- Purpose: in the oil brake of an artificial knee, this piston parts a small oil reservoir from a dry spring chamber. It gives way as the brake's rod enters and displaces oil.
- Bore: 22 mm, aluminium. Distances below are from its closed oil end.
- Spring: 17.5 mm outside diameter. It stands on a floor at 39 mm and must be 34.5 mm long with the knee straight.
- Travel: 6.7 mm away from the closed end as the knee bends. At least 2 mm of oil space stays at the closed end.
- A fixed rim fills the bore from 25 mm on.
- Pressure: 7 to 12 bar on the oil side, none on the other.
- It must not leak or jam over years of steps.
- Quantity: 1,500 a year.

The spring needs most of the chamber's length, so the piston is a cup that the spring reaches into. The pocket is 18 mm wide and 6.5 deep. It leaves a 1.5 mm crown, which starts 3 mm from the closed end when the knee is straight.

Held at its edge, that crown sees about 1.24 x 1.2 MPa x (9 / 1.5)2 = 54 MPa, which 7075 carries easily. The piston is turned in two chuckings. Both it and the bore are bare aluminium, so wear between them is to be tested.

Its 21.92 mm skirt has 0.08 mm of play and is 8 mm long. At full travel it ends about 7 mm short of the fixed rim. One groove, 2 mm wide with a 19.6 mm root, takes an O-ring of 1.5 mm cord and squeezes it by 20%. The groove leaves 0.8 mm of wall outside the pocket. Both outer edges are chamfered, to enter the bore.

The part in build123d (millimetres):

```python
"""Reservoir piston. z = 0 is the cup's open end, on the spring's side; z rises to the crown, toward the bore's closed oil end."""

from collections import namedtuple
from build123d import *

Turned = namedtuple("Turned", "outside bore grooves recesses", defaults=((), (), ()))
RESERVOIR_CUP = 6.5
SPRING_POCKET_D = 18
RESERVOIR_PISTON = Turned([(21, 0), (21.92, 0.6), (21.92, 7.4), (21, 8)], [(SPRING_POCKET_D, 0), (SPRING_POCKET_D, RESERVOIR_CUP)], [(19.6, 4, 6)])


def half_section(points):
    """The face between the axis and a turned contour."""
    spots = [(0, points[0][1]), *[(p[0] / 2, *p[1:]) for p in points], (0, points[-1][1]), (0, points[0][1])]
    with BuildSketch(mode=Mode.PRIVATE) as sketch:
        with BuildLine():
            for a, b in zip(spots, spots[1:]):
                if len(b) == 3:
                    RadiusArc(a[:2], b[:2], -b[2])
                else:
                    Line(a[:2], b)
        make_face()
    return sketch.sketch


form = RESERVOIR_PISTON

with BuildPart(mode=Mode.PRIVATE) as piece:
    with BuildSketch(Plane.XZ):
        add(half_section(form.outside))
        if form.bore:
            add(half_section(form.bore), mode=Mode.SUBTRACT)
        for root, start, end in form.grooves:
            with Locations((root / 2, start)):
                Rectangle(10, end - start, align=Align.MIN, mode=Mode.SUBTRACT)
        for root, start, end in form.recesses:
            with Locations((0, start)):
                Rectangle(root / 2, end - start, align=Align.MIN, mode=Mode.SUBTRACT)
    revolve(axis=Axis.Z)

result = piece.part
```
